Two ties hold a sign's frame against a cloth-covered leaf, and each is a pair of straps that grip one another. This is the inner strap of the pair. The frame's tube is 17.5 mm across, and its axis is 11.7 mm in front of the leaf. The outer strap is hook tape, 25 mm wide and 2 mm thick. It is sewn flat to the leaf under the tube and ends 40 mm to one side of the axis; its free end comes round the tube from the other side and closes over this part. A jolt pulls on each tie with about 23 N. The user must be able to peel it open and fold it clear of the tube, in the wet too. Yearly need: 2,000.

What the outer strap needs is loop surface, and as much of it as the place allows. I take 25 mm loop tape, 2 mm thick, to match the hook tape's width, and cut it to a length of about 62 mm.

Its foot lies flat on the outer strap for about 19 mm, starting 40 mm from the tube's axis, and one row of stitching can go through both into the leaf. From there the tape rises at 55 degrees, meets the tube and follows it for 135 degrees. It stops there, so it can be folded back to free the tube.

The outer strap covers the whole length, which gives a lap of about 62 x 25 mm, or 15 cm². I estimate that it holds about 110 N in shear, well over the 23 N, and this is to be tested with wet tape.

The part in CadQuery (millimetres):

```python
"""Loop strap. The inner half of a tie, about the tube's axis."""

from math import cos, radians, sin
import cadquery as cq

TUBE_D = 25.4 * 11 / 16
TUBE_R = TUBE_D / 2
CLOTH_T = 0.5
FOLD_R = 0.5
BOARD_PLAY = 1  # behind the tubes
TAPE_W, TAPE_T, TAPE_R = 25, 2, 3  # hook-and-loop tape, and its folds
TIE_END = 40
TIE_ANGLE = 55
TIE_WRAP, TIE_HOOKS = 135, 0.3  # degrees of the inner strap round the tube, and between the two straps
HEM_R = FOLD_R + CLOTH_T  # outside of a hem
HEM_T = 2 * HEM_R
BAG_Y = TUBE_R + BOARD_PLAY + HEM_T  # face of the board's leaf
TIE_SLANT, TIE_STEP = radians(TIE_ANGLE), TAPE_T + TIE_HOOKS
LOOP_R, LOOP_KNEE, HOOK_FOOT = TUBE_R + TAPE_T / 2, TAPE_R + TIE_STEP, TAPE_T / 2 - BAG_Y
TIE_SIDE = ((LOOP_R + LOOP_KNEE) * cos(TIE_SLANT) - LOOP_KNEE - HOOK_FOOT - TAPE_T) / sin(TIE_SLANT)  # from the foot up to the tube
TIE_FLAT = TIE_END - (LOOP_R + LOOP_KNEE) * sin(TIE_SLANT) - TIE_SIDE * cos(TIE_SLANT)

foot = HOOK_FOOT + TAPE_T  # middle of the tape
knee_in, knee_out = LOOP_KNEE - TAPE_T / 2, LOOP_KNEE + TAPE_T / 2
loop_in, loop_out = LOOP_R - TAPE_T / 2, LOOP_R + TAPE_T / 2
loop_start = 90 + TIE_ANGLE
loop_end = loop_start - TIE_WRAP
loop_mid = (loop_start + loop_end) / 2


def on_knee(radius, angle):
    """Point on the bend at the foot."""
    a = radians(angle)
    return TIE_FLAT - TIE_END + radius * cos(a), foot + LOOP_KNEE + radius * sin(a)


def on_loop(radius, angle):
    """Point on the bend round the tube."""
    a = radians(angle)
    return radius * cos(a), radius * sin(a)


result = (
    cq.Workplane("XZ")
    .moveTo(-TIE_END, foot - TAPE_T / 2)
    .lineTo(*on_knee(knee_out, -90))
    .threePointArc(on_knee(knee_out, TIE_ANGLE / 2 - 90), on_knee(knee_out, TIE_ANGLE - 90))
    .lineTo(*on_loop(loop_in, loop_start))
    .threePointArc(on_loop(loop_in, loop_mid), on_loop(loop_in, loop_end))
    .lineTo(*on_loop(loop_out, loop_end))
    .threePointArc(on_loop(loop_out, loop_mid), on_loop(loop_out, loop_start))
    .lineTo(*on_knee(knee_in, TIE_ANGLE - 90))
    .threePointArc(on_knee(knee_in, TIE_ANGLE / 2 - 90), on_knee(knee_in, -90))
    .lineTo(-TIE_END, foot + TAPE_T / 2)
    .close()
    .extrude(TAPE_W / 2, both=True)
)
```
